We need the conductor that joins a stationary relay contact to the socket. Measure from the socket face of the base, on the terminal's centreline.

- Outward: a plug blade 2.6 x 0.5 mm, 6.4 mm long, with an eye for a soldered wire.
- Base: a slot 2.76 x 0.55 mm runs from its seat, 5 mm inside, to 2.4 mm inside. From there to the face it widens to 3.9 x 1.2 mm.
- Contact: a silver rivet with a 1.3 mm shank and a 2.8 mm head, 8.5 mm inside.
- Coil-side iron: a corner of 2 mm radius, centred 14.6 mm inside and 4.6 mm to one side. Keep 3 mm of air to it.
- Room inside the case: 2.9 mm either side of the centreline.

It carries 10 A at 250 V, takes 5 N each way in plugging, and 0.5 N from the moving contact, without shifting. The contact gap is adjusted at this part. Quantity: 8,000,000 a year.

A flat strip does the whole job, so I stamp it from 0.5 mm hard-rolled copper, the blade's own thickness, and silver the plug end. The blade has 1.3 mm² of section. The head is 4 mm wide, which leaves the same 1.3 mm² beside the 1.35 mm rivet hole. The narrowest place is the solder eye, 1.1 mm wide, which leaves 0.75 mm².

The 4 mm head also forms the shoulder that seats on the base and takes the pull. Two small barbs on each edge bite 0.04 mm into the slot and centre the blade. After pressing in, a lug is staked out of each edge where the slot widens; it overlaps the plastic by 0.37 mm and takes the push.

The contact sits only 3.5 mm above the seat, so 0.5 N hardly moves it, yet a tool can bend the strip to set the gap. The head's corners have a 1.2 mm radius: square ones would come within 2.9 mm of the iron, rounded they keep 3.3 mm.

The part in FreeCAD (millimetres):

```python
"""Fixed terminal."""

import FreeCAD as App
import Part
from FreeCAD import Vector

LENGTH = 35
SEAT_Y = 30
PIN_W = 2.6
PIN_T = 0.5
PIN_L = 6.4
EYE_Y, EYE_L, EYE_W = 4.3, 2.2, 1.1  # solder eye
GRIP = 2.6
TOOTH = 0.12
LUG, NICK_L = (0.45, 0.5), 1  # lugs staked from its edges bear the push of plugging in
HEAD_W = 4
CONTACT_Y = 26.5
RIVET_HOLE = 1.35


def profile(corners, z):
    """A face at height z from its corners, (x, y) or, for a rounded right angle, (x, y, radius)."""
    points = [Vector(c[0], c[1], z) for c in corners]
    bends = []
    for i, corner in enumerate(corners):
        p = points[i]
        if len(corner) == 2:
            bends.append((p, p, p))
            continue
        r = corner[2]
        to_last = (points[i - 1] - p).normalize()
        to_next = (points[(i + 1) % len(points)] - p).normalize()
        inward = to_last + to_next
        middle = p + inward * (r * (1 - 1 / inward.Length))
        bends.append((p + to_last * r, middle, p + to_next * r))
    edges = []
    for i, (start, middle, end) in enumerate(bends):
        edges.append(Part.LineSegment(bends[i - 1][2], start).toShape())
        if len(corners[i]) == 3:
            edges.append(Part.Arc(start, middle, end).toShape())
    return Part.Face(Part.Wire(edges))


def flipped(corners):
    return [(-x, *rest) for x, *rest in reversed(corners)]


def both(half):
    return half + flipped(half)


def grip_end(seat_y):
    """Where a terminal's slot opens into its relief."""
    return min(seat_y + GRIP, LENGTH - 1.1)


def staked_side(seat_y):
    """The lug on one edge of a blade, and the nick it is staked from."""
    x, y, (out, length) = PIN_W / 2, grip_end(seat_y) - LENGTH, LUG
    # the lug's slope runs straight on into the nick
    return [(x, y), (x + out, y), (x - out * length / NICK_L, y + length + 0.25),
            (x, y + length + NICK_L)]


def pin_side(seat_y):
    """One edge of a plug blade, from its shoulder over two barbs and its lug to its tip."""
    x, y = PIN_W / 2, seat_y - LENGTH
    return [(x, y), (x, y + 0.3), (x + TOOTH, y + 0.35), (x + TOOTH, y + 0.6), (x, y + 1),
            (x + TOOTH, y + 1.05), (x + TOOTH, y + 1.3), (x, y + 1.7),
            *staked_side(seat_y), (x, PIN_L, 1)]


RIVET_Y = CONTACT_Y - LENGTH
FIXED_OUTLINE = both([(HEAD_W / 2, RIVET_Y - 2, 1.2), (HEAD_W / 2, SEAT_Y - LENGTH, 0.25)] + pin_side(SEAT_Y))

bottom = -PIN_T / 2
strip = profile(FIXED_OUTLINE, bottom).extrude(Vector(0, 0, PIN_T))

r, half = EYE_W / 2, (EYE_L - EYE_W) / 2
low, high = EYE_Y - half, EYE_Y + half
eye = Part.Wire([
    Part.LineSegment(Vector(r, low, bottom), Vector(r, high, bottom)).toShape(),
    Part.Arc(Vector(r, high, bottom), Vector(0, high + r, bottom), Vector(-r, high, bottom)).toShape(),
    Part.LineSegment(Vector(-r, high, bottom), Vector(-r, low, bottom)).toShape(),
    Part.Arc(Vector(-r, low, bottom), Vector(0, low - r, bottom), Vector(r, low, bottom)).toShape(),
])
strip = strip.cut(Part.Face(eye).extrude(Vector(0, 0, PIN_T)))
strip = strip.cut(Part.makeCylinder(RIVET_HOLE / 2, PIN_T, Vector(0, RIVET_Y, bottom)))

result = strip
Part.show(result)
```
